- Joins two toy building blocks where the groove of one faces the socket of the other.
- Datum: the plane where the two block faces meet, at the centre of both features.
- Below it is a dovetail groove, 9.4 mm at the mouth, 11 mm at the floor, 2 mm deep and 20 mm long. It is parallel over its middle 5.9 mm and opens slightly toward its ends.
- Above it is a socket of two octagons, turned 22.5° to each other, each 12 mm across flats at the mouth and more than 7 mm deep. It narrows inward by 0.6° a side, and its mouth has a countersink 13.5 mm wide and 0.8 mm deep.
- In the worst place it carries an excavator's upper body, with up to 0.3 N m of bending when the arm is posed.
- A child slides and pulls it by hand, with no more than 30 N, many times over.
- Indoor play; 240,000 a year.

A plug standing on a dovetail foot does the job in one piece. It is injection moulded in ABS, which springs enough for a repeated push fit.

The foot is 19.8 mm long, just inside the block, and 1.8 mm high in the 2 mm groove. Its flanks have 0.1 mm of play. A narrow rib without draft on each flank, 0.06 mm tight across the pair, does the gripping. Cut corners lead it in.

The plug is 7 mm long. Bending of 0.3 N m puts a couple of about 50 N on its root and tip, which bear some 6 mm apart, and the flats carry it. Ribs on two opposite corners, 0.1 mm over size, hold it in.

A 9.2 mm bore leaves 1.4 mm of wall at the plug's root and lets it spring oval. It narrows to 6.5 mm through the foot. The mould opens across the dovetail, so the flanks free themselves, and one slide forms the bore.

The part in CadQuery (millimetres):

```python
"""Adapter."""

from math import cos, pi, radians, sqrt, tan
import cadquery as cq

DRAFT = 0.6
SLOPE = tan(radians(DRAFT))
PORT = 12
PORT_PLAY = 0.08  # across the flats
PORT_TIGHT = 0.1  # across the ribs
PORT_RIB = 2  # wide
PLUG_LENGTH = 7
PLUG_BORE = 9.6
LEAD_IN = 0.6
BLOCK = 20
GROOVE_MOUTH = 9.4
GROOVE_FLOOR = 11
GROOVE_DEPTH = 2
TONGUE_HEIGHT = 1.8
TONGUE_PLAY = 0.1  # across the flanks
KEY_TIGHT = 0.06  # across the foot's two ribs
CRUSH_RIB = 0.5  # wide
FLANK_RIB = 0.6  # from the dovetail's narrow side, z = 0, down to the rib's middle
KEY_LENGTH = 19.8
FOOT_HOLE = 6.5  # through an adapter


def dovetail(depth, tight=0.0):
    """Corners of the kit's dovetail, which widens along +x from a face at x = 0."""
    neck = (GROOVE_MOUTH + tight) / 2
    tip = neck + (GROOVE_FLOOR - GROOVE_MOUTH) / 2 * depth / GROOVE_DEPTH
    return [(0, -neck), (depth, -tip), (depth, tip), (0, neck)]


def octagon(across, length):
    """A drafted octagon with a lead-in, standing on z = 0."""
    return (
        cq.Workplane("XY")
        .polygon(8, across / cos(pi / 8))
        .extrude(length, taper=DRAFT)
        .faces(">Z")
        .edges()
        .chamfer(LEAD_IN / 2)
    )


def plug(length):
    """The kit's plug, solid, standing on z = 0; its ribs look along x."""
    return (
        octagon(PORT + PORT_TIGHT, length)
        .intersect(cq.Workplane("XY").box(2 * PORT, PORT_RIB, 3 * length))
        .union(octagon(PORT - PORT_PLAY, length))
    )


def cored(d, z0, z1):
    """A drafted hole, d across at z0 and opening toward z1."""
    return (
        cq.Workplane("XZ")
        .polyline([(0, z0), (d / 2, z0), (d / 2 + SLOPE * abs(z1 - z0), z1), (0, z1)])
        .close()
        .revolve(360, (0, 0, 0), (0, 1, 0))
    )


def flank_ribs(tight, height=FLANK_RIB):
    """A dovetail's two side ribs, as one bar across it."""
    return (
        cq.Workplane("YZ")
        .polyline([(y, -x) for x, y in dovetail(TONGUE_HEIGHT, tight)])
        .close()
        .extrude(KEY_LENGTH / 2 - LEAD_IN, both=True)
        .intersect(cq.Workplane("XY", origin=(0, 0, -height)).box(KEY_LENGTH, BLOCK, CRUSH_RIB))
    )


def foot():
    """A dovetail KEY_LENGTH long along x, hanging under z = 0, with draft toward both flanks and a rib along each."""
    *_, (_, tip), (_, neck) = dovetail(TONGUE_HEIGHT, -TONGUE_PLAY)
    bar = (
        cq.Workplane("YZ")
        .polyline([(-neck, 0), (-tip, -TONGUE_HEIGHT), (0, -TONGUE_HEIGHT - SLOPE * tip), (tip, -TONGUE_HEIGHT), (neck, 0)])
        .close()
        .extrude(KEY_LENGTH / 2, both=True)
    )
    middle = KEY_LENGTH / 2
    side = middle - SLOPE * BLOCK / 2
    drafted = (
        cq.Workplane("XY")
        .polyline([
            (middle, 0), (side, BLOCK / 2), (-side, BLOCK / 2),
            (-middle, 0), (-side, -BLOCK / 2), (side, -BLOCK / 2),
        ])
        .close()
        .extrude(BLOCK / 2, both=True)
    )
    corners = (  # lead-in at the four corners
        cq.Workplane("XY", origin=(0, 0, -TONGUE_HEIGHT))
        .rarray(KEY_LENGTH, 2 * tip, 2, 2)
        .polygon(4, 2 * LEAD_IN * sqrt(2))
        .extrude(GROOVE_DEPTH, both=True)
    )
    return bar.intersect(drafted).union(flank_ribs(KEY_TIGHT)).cut(corners)


def make_adapter():
    """A dovetail with a plug, for a groove that faces a socket."""
    return (
        foot()
        .union(plug(PLUG_LENGTH))
        .cut(cored(PLUG_BORE - 0.4, 0, PLUG_LENGTH))
        .cut(cored(FOOT_HOLE, -GROOVE_DEPTH, 0))
    )


result = make_adapter()
```
